If a robot's first axis runs away, this piece ends its turn, and it is the piece allowed to be spoilt.

Heights are from the base's mounting face, radii from the first axis.
- It stands in a 28 mm bore, 40 mm deep, whose mouth is at height 128 and radius 170. An M8 set screw enters the bore from the side at height 108.
- A pin in a 30 mm sleeve sweeps round at radius 170, and its lower end is at height 190. It arrives from either side.
- The turret passes above, at its lowest just under height 208. A sheet drum stands at radius 147.
- Take up 190 J within 20 mm of travel, and never pass more than 20 kN to pin or bore.
- A fitter must be able to draw the spoilt piece out upward and fit a new one.
- 300 a year, plus spares.

The piece has to bend at a known force, so I use soft S235 and let a turned neck set it. From the neck's root to the pin's lower end is about 60 mm. S235 yields from 235 MPa and hardens as it bends, so I count on 350 MPa as the mean. A 24 mm round neck then bends at 24³ / 6 x 350 MPa / 60 mm = 13 kN, and over 15 mm that takes 200 J. If the steel hardens to 500 MPa the force reaches 19 kN, still under the limit.

The neck reaches its full slimness 4 mm above the bore. The bend then stays outside, and the straight foot can be drawn out.

The head is left square from the 30 mm bar, which gives the sleeve a flat face from either side. It is 20 mm high and ends at height 204, so it overlaps the pin by 14 mm and clears the turret by nearly 4. A flat on the foot, 1.5 mm deep and 12 high, takes the set screw and keeps the head square to the pin's path. Sawing, turning and one milling cut for the flat suit 300 a year, and the post is blackened.

CAD program (CadQuery, mm):

```python
"""Stop block. Z is the height above the base's mounting face; x = y = 0 is the post's own axis, not the robot's first axis."""

import cadquery as cq

FIT = 0.03  # play of a pilot, taken off the shaft
STOP_TOP = 204
STOP_HEAD, STOP_NECK, STOP_FLAT = (30, 20), 24, (1.5, 12)  # side and height of its square head, its neck, and depth and length of the flat that clocks it
STOP_SEAT_FACE, STOP_SEAT_D, STOP_SEAT_DEPTH = 128, 28, 40  # a machined bore below its face

STOP_FOOT, STOP_CHIN = STOP_SEAT_FACE - STOP_SEAT_DEPTH, STOP_TOP - STOP_HEAD[1]
STOP_ROOT = STOP_SEAT_FACE + 4  # the neck begins above the seat, so that a bent post comes out

pilot_r = (STOP_SEAT_D - FIT) / 2
profile = [
    (0, STOP_FOOT),
    (pilot_r - 1, STOP_FOOT),
    (pilot_r, STOP_FOOT + 1),
    (pilot_r, STOP_ROOT - 4),
    (STOP_NECK / 2, STOP_ROOT),
    (STOP_NECK / 2, STOP_CHIN - 3),
    (STOP_HEAD[0] / 2, STOP_CHIN),
    (STOP_HEAD[0] / 2, STOP_CHIN + 1),
    (0, STOP_CHIN + 1),
]

head = (
    cq.Workplane("XY", origin=(0, 0, STOP_CHIN))
    .rect(STOP_HEAD[0], STOP_HEAD[0])
    .extrude(STOP_HEAD[1])
)

flat = (
    cq.Workplane("YZ", origin=(STOP_SEAT_D / 2 - STOP_FLAT[0], 0, STOP_SEAT_FACE - STOP_SEAT_DEPTH / 2))
    .rect(STOP_SEAT_D, STOP_FLAT[1])
    .extrude(8)
)

post = (
    cq.Workplane("XZ")
    .polyline(profile)
    .close()
    .revolve(360, (0, 0), (0, 1))
    .union(head)
    .cut(flat)
)

result = post
```
